- A plain white mitten hand for a reception robot's right arm. It has no moving fingers. Staff slip in a badge or leaflets, up to 0.3 kg.
- Datum: the elbow's axis; distances run along the forearm.
- Wrist: the forearm's cover ends at 175 mm, an oval 51 × 48 mm with a 2.5 mm wall. It is split in the mid-plane that lies square to the elbow's axis.
- Inside the cover: two bosses face each other at 161 mm, 3 mm to each side of the mid-plane, with an M3 screw between them.
- Load: a guest's push of 65 N, 238 mm from the elbow and parallel to its axis.
- It must not turn on the wrist.
- Touched by children, so no sharp edges. Indoors.
- One a year.

The cover's own screw can hold the hand if a tongue lies between the two bosses. The tongue is 6 mm thick to fill their gap, 37 mm wide, and has a 3.4 mm hole at 161 mm. The bosses clamp its flat faces, which stops the hand from turning. The push bends it by 65 × (238 − 161) = 5 N m. On (37 − 3.4) × 6² / 6 = 202 mm³ that is 25 MPa at the hole, about half of what sintered nylon bears.

A short tongue would be weaker where it meets the hand. The 34 mm bore leaves it held only by its two edges, each 6 mm thick. If they were 10 mm long, from 169 to 179 mm, the push would twist each by 65 × (238 − 174) / 2 = 2080 N mm. On 0.236 × 10 × 6² = 85 mm³ that is 24 MPa in shear, and the nylon bears only about 28. So the tongue runs on to 199 mm. On edges 30 mm long the twist is 65 × (238 − 184) / 2 = 1755 N mm, and on 0.291 × 30 × 6² = 314 mm³ that is about 6 MPa.

A 42 mm round spigot sits 0.5 mm inside the cover where that is narrowest, and 1.5 and 2.5 mm inside it sideways. That is too loose to centre the hand: tongue and screw place it. The hand's outline carries on from the wrist's oval with a 0.3 mm gap.

The mitten narrows to a rounded tip 256 mm from the elbow. A 5 mm slit, 18 mm deep with a round root, parts off the thumb and takes a card. Cut bare, its edges would be sharp, about 65° at the thumb's tip, which won't do for children: all of them are rounded by 1 mm. A 34 mm bore from the wrist hollows the thick part to save weight. It is sintered nylon, filled and painted white.

The model, in build123d:

```python
"""Hand right."""

import math
from bisect import bisect
from functools import cache
from itertools import accumulate
from build123d import *

FORE_ROWS = [(-39, -39, 39, -32, 32, 2.8), (12, -39, 39, -32, 32, 2.8), (60, -37, 37, -30, 31, 2.6), (120, -31, 32, -28, 28, 2.4), (175, -25, 26, -24, 24, 2.3)]
WRIST = FORE_ROWS[-1][0]
HAND_ROWS = [(WRIST + 0.3, -25, 26, -24, 24, 2.3), (198, -24, 24, -24, 21, 2.3), (220, -24, 23, -24, 16, 2.4), (256, -22, 19, -24, 8, 2.4)]
THUMB_Y, THUMB_GAP, THUMB_ROOT, THUMB_EDGE = -8, 5, 238, 1
LINK_T = 3
HAND_BOSS = 161
CLEAR = {3: 3.4, 4: 4.5, 5: 5.5, 6: 6.6, 8: 9, 10: 11}  # ISO 273, medium


def section(x, y0, y1, z0, z1, n):
    """A limb's outline across X. n: 2 an ellipse, 6 nearly square; (outer, inner) if they differ."""
    y, half, mid, edges = (y0 + y1) / 2, (y1 - y0) / 2, (z0 + z1) / 2, []
    for high, power in zip((z1 - mid, z0 - mid), n):
        turns = [k * math.pi / 400 for k in range(401)]
        rise = [abs(math.sin(t)) ** (2 / power) if 0 < k < 400 else 0 for k, t in enumerate(turns)]
        fine = [Vector(x, y + half * math.copysign(abs(math.cos(t)) ** (2 / power), math.cos(t)), mid + high * r) for t, r in zip(turns, rise)]
        run = [0, *accumulate((b - a).length for a, b in zip(fine, fine[1:]))]
        spots = [(bisect(run, s := run[-1] * k / 12) - 1, s) for k in range(1, 12)]
        points = [fine[0], *(fine[i] + (fine[i + 1] - fine[i]) * ((s - run[i]) / (run[i + 1] - run[i])) for i, s in spots), fine[-1]]
        ways = [Vector(0, 0, way * high).normalized() * (run[-1] / 12) for way in (1, -1)]
        edges.append(Edge.make_spline(points, ways, parameters=list(range(13)), scale=False))
    return Wire(edges)


def rounded(row, depth, apex):
    """Rows that close a limb's end over depth, as a dome whose tip lies at that share of its thickness."""
    x, y0, y1, z0, z1, *n = row
    y, z, out = (y0 + y1) / 2, z0 + (z1 - z0) * apex, []
    for f in (0.12, 0.2, 0.3, 0.4, 0.5, 0.6, 0.7, 0.8, 0.87, 0.93, 0.97, 0.99, 1):
        out.append((x + depth * (1 - math.sqrt(1 - f * f)), y + (y0 - y) * f, y + (y1 - y) * f, z + (z0 - z) * f, z + (z1 - z) * f, *n))
    return out


def even(rows, count=26):
    """Rows at even steps, on curves through the given ones that never overshoot them."""
    steps = [math.hypot(b[0] - a[0], max(abs(v - u) for u, v in zip(a[1:5], b[1:5]))) for a, b in zip(rows, rows[1:])]
    rates = [[(v - u) / h for u, v in zip(a, b)] for a, b, h in zip(rows, rows[1:], steps)]
    slopes = [rates[0], *([2 * p * q / (p + q) if p * q > 0 else 0 for p, q in zip(a, b)] for a, b in zip(rates, rates[1:])), rates[-1]]
    out = []
    for i in range(count):
        s, k = i * sum(steps) / (count - 1), 0
        while k < len(steps) - 1 and s > steps[k]:
            s, k = s - steps[k], k + 1
        t, h = s / steps[k], steps[k]
        out.append([(1 + 2 * t) * (1 - t) ** 2 * a + t * (1 - t) ** 2 * h * p + t * t * (3 - 2 * t) * b + t * t * (t - 1) * h * q
                    for a, b, p, q in zip(rows[k], rows[k + 1], slopes[k], slopes[k + 1])])
    return out


def limb(rows, wall=0.0, start=0, end=0, apex=0.5):
    """A smooth body along X through rows, its ends domed over start and end, or open. With wall: the room inside it."""
    rows = [(x, y0 + wall, y1 - wall, z0 + wall, z1 - wall, *(n if isinstance(n, tuple) else (n, n))) for x, y0, y1, z0, z1, n in rows]
    for way, depth in ((1, start), (-1, end)):
        first, *rest = rows[::way]
        first = (first[0] + way * (wall if depth else -bool(wall)), *first[1:])
        rows = ((rounded(first, way * (depth - wall), apex) if depth else [first]) + rest)[::way]
    return Solid.make_loft([section(*r[:5], r[5:]) for r in even(rows)])


def peg(d, length, at, along=(0, 0, 1)):
    """A cylinder from a point along a direction."""
    return Solid.make_cylinder(d / 2, length, Plane(at, z_dir=along))


def block(x0, x1, y0, y1, z0, z1):
    return Solid.make_box(x1 - x0, y1 - y0, z1 - z0, Plane((x0, y0, z0)))


@cache
def hand_body():
    with BuildPart() as p:
        add(limb(HAND_ROWS, end=20))
        with BuildSketch():
            with Locations((THUMB_ROOT + 25, THUMB_Y)):
                SlotOverall(50, THUMB_GAP)
        extrude(amount=40, both=True, mode=Mode.SUBTRACT)
        rims = p.edges().filter_by(lambda e: abs((e @ 0.5).Y - THUMB_Y) < THUMB_GAP / 2 + 0.1)
        fillet(rims.filter_by(GeomType.LINE, reverse=True), THUMB_EDGE)  # children touch the slit's edges
    return p.part


def mirrored(part, about=Plane.XZ):
    with BuildPart() as p:
        add(part)
        mirror(about=about, mode=Mode.REPLACE)
    return p.part


@cache
def make_hand_left():
    with BuildPart() as p:
        add(hand_body())
        add(peg(42, 8, (WRIST - 6, 0, 0), (1, 0, 0)))  # spigot
        add(peg(34, 46, (WRIST - 6, 0, -1), (1, 0, 0)), mode=Mode.SUBTRACT)
        add(block(HAND_BOSS - 8, WRIST + 24, -18.5, 18.5, -LINK_T, LINK_T))  # tongue, held by its edges along 30 of the bore
        with Locations((HAND_BOSS, 0)):
            Hole(CLEAR[3] / 2)
    return p.part


@cache
def make_hand_right():
    return mirrored(make_hand_left())


result = make_hand_right()
```
